Behind a truck's cab stands a cabinet with a load resistor. It needs a platform that stays with the truck on the road.

Datum: the truck's centre line, at the forward ends of two bed rails; distances run rearward.

- The rails are 60 mm wide, centred 400 mm to either side, with level tops. The platform is welded to them.
- The cabinet weighs about 80 kg and has an 8 mm floor. Its four fixing points lie 75 and 295 mm back, at 545 mm to the right and 115 mm to the left.
- It must come off from above, with no access underneath.
- Road shocks of 3 g.
- Storage boxes begin 400 mm back. Sideways there is room for 1,100 mm from the centre line.
- Outdoors, painted. Four are needed each year.

With no access from below, the platform itself must hold the screws' threads. An 8 mm plate gives an M8 screw one diameter of thread, and an M8 × 16 through the cabinet's 8 mm floor uses all of it. Thin sheet would need welded nuts.

The plate then has to span 800 mm between the rails. The cabinet's middle lies 185 mm from the right-hand one, so at 3 g it bends with 2.4 kN × 0.185 × 0.615 / 0.8 = 0.34 kN m. A strip 350 × 8 mm takes that at 91 MPa, so plain S235 is enough.

It is cut by laser to 350 × 1,600 mm with 10 mm corners, and the four holes are tapped. It starts 10 mm behind the rails' ends and stops 40 mm short of the boxes.

The model, in OpenSCAD:

```openscad
// Front deck. x runs forward, with the rails' forward ends at x = 3680; y runs to the left from the truck's centre line, and z up from the rails' tops.

$fn = 96;

BED_FRONT = 3680;
BANK_X = 3350;
BANK_Y = -215;
BANK_W = 620;
BANK_D = 290;
FRONT_DECK_T = 8;

eps = 0.01;

// Four points on a rectangle about x, y.
function grid(dx, dy, x = 0, y = 0) =
    [for (i = [-1, 1], j = [-1, 1]) [x + i * dx / 2, y + j * dy / 2]];

BANK_FEET = grid(BANK_D - 70, BANK_W + 40);

// Round holes through a plate of thickness t.
module holes(d, points, t) {
    for (p = points)
        translate([p[0], p[1], -eps])
            cylinder(d = d, h = t + 2 * eps);
}

module oblong(x0, x1, y0, y1, radius) {
    offset(r = radius)
        offset(delta = -radius)
            translate([x0, y0])
                square([x1 - x0, y1 - y0]);
}

difference() {
    linear_extrude(height = FRONT_DECK_T)
        oblong(BANK_X - 30, BED_FRONT - 10, -800, 800, 10);
    translate([BANK_X + BANK_D / 2, BANK_Y, 0])
        holes(8, BANK_FEET, FRONT_DECK_T);
}
```
